The loader's vacuum tank lies flat above the base plate and needs a support at each end. One design serves both, 400 a year. Datum: the base plate's top, the cap's outer face and the tank's axis.

- Tank: 32 mm across, axis 18 mm up, so 2 mm remain beneath it.
- Cap: a boss of 14 mm, 5 mm high, on the axis, and M3 threads 11.5 mm to each side of it at the same height.
- Base plate: M3 threads 10 mm in from the cap's face, toward the tank's middle, and 21 mm to each side of the axis. Their cap screws have 5.5 mm heads and are tightened from above with the tank in place.
- A tube fitting sits on the boss and turns to either side.

The support carries the tank's weight and the pull of its tubes, indoors and under covers.

Weight and tube pull are small, so an angle of 1.5 mm DC01 is enough. It is laser-cut, bent once and zinc-plated, since it lies out of sight.

The upright leg lies on the cap. A 14.2 mm hole fits over the boss and sets the tank's height, and two 3.4 mm holes take the screws that keep it from turning. The leg is 29 mm high, which leaves a rim of 3.9 mm above the boss.

The lower leg turns inward. There 1.5 mm sheet goes into the 2 mm beneath the tank, and the tube fitting's side stays free. Inside the bend, the 1.5 mm radius fouls the cap's lowest edge by 0.3 mm, so that edge must be eased. It needs a 1 mm chamfer, because the radius ends 3 mm above the base plate and the cap begins at 2 mm.

The foot is 52 mm wide, because its base screws stand 21 mm off the axis. Their heads begin at 21 - 2.75 = 18.25 mm, outside the tank's 16 mm radius, so a key reaches them from above. Round these holes 3.3 mm of sheet remains at the side and at the end.

The model, in CadQuery:

```python
"""Tank foot. x = 0 lies on the cap; the foot turns in under the tank."""

import cadquery as cq

SIDES = (1, -1)
CLEAR = {2: 2.4, 2.5: 2.9, 3: 3.4, 4: 4.5, 5: 5.5}  # clearance holes
PLAY = 0.2
LUG_T = 1.5
TANK_AXIS = 18
TANK_BOSS_D = 14
TANK_CAP_SCREWS = [(s * 11.5, 0) for s in SIDES]
TANK_FOOT_W, TANK_FOOT_L, TANK_FOOT_H, TANK_FOOT_SCREW = 52, 15, 29, (-10, 21)


def both(points):
    return [(x, s * y) for s in SIDES for x, y in points]


TANK_FOOT_FOLD = [
    (LUG_T, TANK_FOOT_H),
    (LUG_T, 0),
    (-TANK_FOOT_L, 0),
    (-TANK_FOOT_L, LUG_T),
    (0, LUG_T),
    (0, TANK_FOOT_H),
]

foot = (
    cq.Workplane("XZ")
    .polyline(TANK_FOOT_FOLD)
    .close()
    .extrude(TANK_FOOT_W / 2, both=True)
    .edges(cq.selectors.NearestToPointSelector((0, 0, LUG_T)))
    .fillet(LUG_T)
    .edges(">X and <Z")
    .fillet(2 * LUG_T)
)

foot = (
    foot.copyWorkplane(cq.Workplane("YZ", origin=(0, 0, TANK_AXIS)))
    .circle((TANK_BOSS_D + PLAY) / 2)
    .cutBlind(LUG_T)
    .copyWorkplane(cq.Workplane("YZ", origin=(0, 0, TANK_AXIS)))
    .pushPoints(TANK_CAP_SCREWS)
    .circle(CLEAR[3] / 2)
    .cutBlind(LUG_T)
    .copyWorkplane(cq.Workplane("XY"))
    .pushPoints(both([TANK_FOOT_SCREW]))
    .circle(CLEAR[3] / 2)
    .cutBlind(LUG_T)
)

result = foot
```
